- Takes the pull of four socket studs and hands it to the cover of a processor water block.
- Datum: block centre, on the frame's top face.
- Nuts with 10.2 mm flanges turn on the top face at (±28.8, ±48.8), on M4 studs. Each presses down with up to 389 N.
- The cover lies on the top face. Four M4 screws from below enter it at (±29, ±35.5).
- A manifold rim, 68 x 87 mm with 20 mm corners cut off, must lie free inside.
- Each corner carries a plastic retainer, its base reaching x = 37.1 and y = 54.2; its nut collar and latch stop may overhang further, to y = 57.1 at most. It has 2 mm pegs at (35.1, 50.7) and (34.3, 43.3), and a 2 mm screw from below at (28.1, 41.7), mirrored for the others.
- A 1.3 mm latch wire turns on the top face along x = ±21.8. It starts to bend down at y = ±53.8 and must hang free beyond.
- Indoors, in a server.
- 1,500 a year.

Bending settles the thickness. Each nut pulls 13.3 mm outboard of its M4 screw, and about 11 mm of width is left beside that screw's hole. In 4 mm steel this gives 175 MPa; 3 mm would give 311 MPa, too close to the 355 MPa yield of S355.

The outline is laser-cut. The small peg and screw holes, 2.2 mm in 4 mm plate, are drilled. Black nickel gives the nuts and wires a hard face to turn on, where paint would wear.

The opening leaves 0.3 mm round the manifold's rim. The body is 76 x 109 mm, which carries most of each retainer's base. At each wire a ledge 3 mm wide reaches y = 53.4, so the pivot is supported almost to its bend. Between the ledges a tongue 32.5 mm wide runs out to y = 57, with a notch on either side.

CAD program (FreeCAD, mm):

```python
"""Frame. The origin is at the block's centre on the underside; the brief's datum, the top face, is at z = 4."""

import math

import FreeCAD as App
import Part
from FreeCAD import Vector

STUD_X, STUD_Y = 28.8, 48.8  # the nuts, on the bolster studs of socket LGA4189
PLATE_W = 68
PLATE_L = 87
PLATE_CORNER = 20
CORNER_R = 3
CUT_PLAY = 0.3
FRAME_W, FRAME_L, FRAME_T, FRAME_CORNER, FRAME_EDGE = 76, 109, 4, 3, 0.4
TONGUE_W, TONGUE_Y, NOTCH_W, NOTCH_Y, NOTCH_R, TIP_R = 32.5, 57, 4.5, 51.5, (2.5, 1), 0.5
LEDGE_W, LEDGE_Y = 3, 53.4  # carries the wire's pivot up to its crank
STUD_CLEAR, PEG_HOLE = 5.5, 2.2
BOLT_CLEAR = 4.5
COVER_SCREWS = [(i * 29, j * 35.5) for i in (-1, 1) for j in (-1, 1)]  # with thread locker
PEGS = [(6.3, 1.9), (5.5, -5.5)]
FIXING = (-0.7, -7.1)
CORNERS = [(1, 1), (-1, -1), (-1, 1), (1, -1)]  # in the order of tightening the nuts
PEG_HOLES = [(i * (STUD_X + x), j * (STUD_Y + y)) for i, j in CORNERS for x, y in PEGS]
RETAINER_SCREWS = [(i * (STUD_X + FIXING[0]), j * (STUD_Y + FIXING[1])) for i, j in CORNERS]


def rounded(corners):
    """An outline through corners (x, y, radius)."""
    points = [Vector(x, y, 0) for x, y, _ in corners]
    arcs = []
    for i, (x, y, radius) in enumerate(corners):
        point = points[i]
        back = (points[i - 1] - point).normalize()
        ahead = (points[(i + 1) % len(points)] - point).normalize()
        half_angle = back.getAngle(ahead) / 2
        setback = radius / math.tan(half_angle)
        middle = (back + ahead).normalize() * (radius / math.sin(half_angle) - radius)
        arcs.append((point + back * setback, point + middle, point + ahead * setback))
    edges = []
    for i, (start, middle, end) in enumerate(arcs):
        edges.append(Part.LineSegment(arcs[i - 1][2], start).toShape())
        edges.append(Part.Arc(start, middle, end).toShape())
    return Part.Face(Part.Wire(edges))


def quartered(corners):
    """An outline that is symmetric about both axes, from its first quarter."""
    half = corners + [(-x, y, r) for x, y, r in reversed(corners)]
    return rounded(half + [(-x, -y, r) for x, y, r in half])


def octagon(width, length, corner, play):
    x, y, cut = width / 2 + play, length / 2 + play, corner + play * (2 - 2**0.5)
    return quartered([(x, y - cut, CORNER_R + play), (x - cut, y, CORNER_R + play)])


def plate_outline(play=0):
    return octagon(PLATE_W, PLATE_L, PLATE_CORNER, play)


def frame_outline():
    x, y, tongue, ledge = FRAME_W / 2, FRAME_L / 2, TONGUE_W / 2, TONGUE_W / 2 + NOTCH_W
    return quartered([(x, y - FRAME_CORNER, TIP_R), (x - FRAME_CORNER, y, TIP_R),
                      (ledge + LEDGE_W, y, TIP_R), (ledge + LEDGE_W, LEDGE_Y, TIP_R), (ledge, LEDGE_Y, TIP_R),
                      (ledge, NOTCH_Y, NOTCH_R[1]), (tongue, NOTCH_Y, NOTCH_R[0]), (tongue, TONGUE_Y, TIP_R)])


def holes(diameter, places):
    return [Part.makeCylinder(diameter / 2, FRAME_T + 2, Vector(x, y, -1)) for x, y in places]


opening = plate_outline(CUT_PLAY).extrude(Vector(0, 0, FRAME_T))

frame = frame_outline().extrude(Vector(0, 0, FRAME_T))
top_edges = [edge for edge in frame.Edges if edge.BoundBox.ZMin > FRAME_T - 0.01]
frame = frame.makeChamfer(FRAME_EDGE, top_edges)
frame = frame.cut(opening)
frame = frame.cut(
    holes(STUD_CLEAR, [(i * STUD_X, j * STUD_Y) for i, j in CORNERS])
    + holes(BOLT_CLEAR, COVER_SCREWS)
    + holes(PEG_HOLE, PEG_HOLES + RETAINER_SCREWS)
)

result = frame
Part.show(result)
```
